All hoses and cables of our milling spindle leave through its rear cap, in coolant mist. Take the face it closes as zero, on the spindle axis. That face spans x −54 to 57 and y ±57, with the +x corners cut 15, and has O-rings round every port and round the wiring window. Fittings: G1/8 for water at (0, ±44), with seats 14 across; M7 for air at (31, ±23) and (36, 0); two connectors with M16 x 1.5 tails, 10 long, at (−30.5, ±20). Water comes at 5 bar, air at 6, and the O-ring recesses are 24 across. Four M6 x 150 screws at (±40.5, ±40.5) pull the whole stack together; their threads, in aluminium, begin 135 mm ahead of zero. One connector carries the motor's 400 V, so the cap must be earthed: a serrated washer lies in the face it closes, round the screw at (−40.5, 40.5). A spring on the axis, 16 across, stands on a seat 22.5 ahead of zero and must be held at 25.5 long. It pushes with about 40 N. We need 300 a year.

The connectors set the thickness: their tails thread in for 10 mm, so a 12 mm plate takes them whole with 2 to spare. Its underside stays flat for the O-rings, apart from the holes and a pocket 3 mm deep that gives the spring its 25.5.

The screw heads are sunk 9 mm. From there a 150 mm screw reaches 12 mm into the housing, twice its diameter, which suits a thread in aluminium. Pressure asks little of the screws: water gives 0.5 MPa × 452 mm² = 226 N at each port, and release air 271 N.

The rear edges have an 8 mm bevel, except along the two sides next to the water ports. There it would start at y = 49, while the fittings' seats reach 51.

The cap is milled from 6061-T6, tumbled to take off burrs and sharp edges, and anodised against coolant. Anodising insulates, so the earth relies on the serrated washer: the screw presses its teeth through the coating on the cap's underside. That flattens them, so a new washer must go in whenever the cap has been off.

CAD program (FreeCAD, mm):

```python
"""Cap."""

import FreeCAD as App
import Part
from FreeCAD import Vector

WIDTH = 114
PAD = 3
CORNER = 15
CAP_BEVEL = 8
HALF = WIDTH / 2
HOUSING_Z, HOUSING_H, BASE_H, CYLINDER_H, HEAD_H, CAP_H, STAGES = 6, 207, 40, 23, 26, 12, 3
BASE_Z = HOUSING_Z + HOUSING_H
CYLINDER_ZS = [BASE_Z + BASE_H + i * CYLINDER_H for i in range(STAGES)]
HEAD_Z = CYLINDER_ZS[-1] + CYLINDER_H
CAP_Z = HEAD_Z + HEAD_H
OUTLINE = [(PAD - HALF, -HALF), (HALF - CORNER, -HALF), (HALF, CORNER - HALF),
           (HALF, HALF - CORNER), (HALF - CORNER, HALF), (PAD - HALF, HALF)]
TIE = 40.5
TIE_BORE = 11
TIE_SINK = 9
TIES = [(sx * TIE, sy * TIE) for sx, sy in ((1, 1), (-1, 1), (-1, -1), (1, -1))]
CONNECTORS = [(-30.5, -20), (-30.5, 20)]  # motor, signals
COOLANT_PORTS = [(0, -44), (0, 44)]  # in, out
AIR_PORTS = [(31, -23), (36, 0), (31, 23)]  # release, seal, vent; the vent is piped to a dry place
G18 = 9.73
AIR_THREAD = 7
PLUG_THREAD = 16
CLEAR = {3: 3.4, 4: 4.5, 6: 6.6}
DRAW_STROKE = 8.5
DISC_Z = 76
DISC_H = 142
PLUNGER_Z = DISC_Z + DISC_H
PLUNGER_H = 28
LINER_SPIGOT = 2
CEILING = 3
TOP_CEILING = 8.5
PISTON_H = 6
RAM_GAP = 1
FLOAT = 1
STROKE = FLOAT + RAM_GAP + DRAW_STROKE
BORE_H = LINER_SPIGOT + STROKE + PISTON_H
LINER_H, TOP_LINER_H = BORE_H + CEILING, BORE_H + TOP_CEILING
FLOOR_Z, FLOOR_H = PLUNGER_Z + PLUNGER_H + RAM_GAP, 15
LINER_ZS = [FLOOR_Z + FLOOR_H + i * LINER_H for i in range(STAGES)]
LINER_TOP = LINER_ZS[-1] + TOP_LINER_H
PISTON_ZS = [z + BORE_H - PISTON_H for z in LINER_ZS]
SPRING_POCKET_D = 16.6
SPRING_Z = FLOOR_Z + 2
RETURN_L = PISTON_ZS[0] - SPRING_Z
TUBE_Z = LINER_TOP - 6.5


def pockets(places, d, z0, z1):
    """Flat-bottomed holes between two heights."""
    return [Part.makeCylinder(d / 2, abs(z1 - z0), Vector(x, y, min(z0, z1))) for x, y in places]


RESET_POCKET = TUBE_Z + RETURN_L - CAP_Z

outline = Part.makePolygon([Vector(x, y, 0) for x, y in OUTLINE + OUTLINE[:1]])
part = Part.Face(outline).extrude(Vector(0, 0, CAP_H))
bevelled = [e for e in part.Edges
            if abs(e.CenterOfMass.z - CAP_H) < 0.001 and e.BoundBox.YLength > 1]
part = part.makeChamfer(CAP_BEVEL, bevelled)

holes = pockets(TIES, CLEAR[6], 0, CAP_H)
holes += pockets(TIES, TIE_BORE, CAP_H - TIE_SINK, CAP_H)
for places, thread in ((COOLANT_PORTS, G18), (AIR_PORTS, AIR_THREAD), (CONNECTORS, PLUG_THREAD)):
    holes += pockets(places, thread, 0, CAP_H)
holes += pockets([(0, 0)], SPRING_POCKET_D, 0, RESET_POCKET)

result = part.cut(holes)
Part.show(result)
```
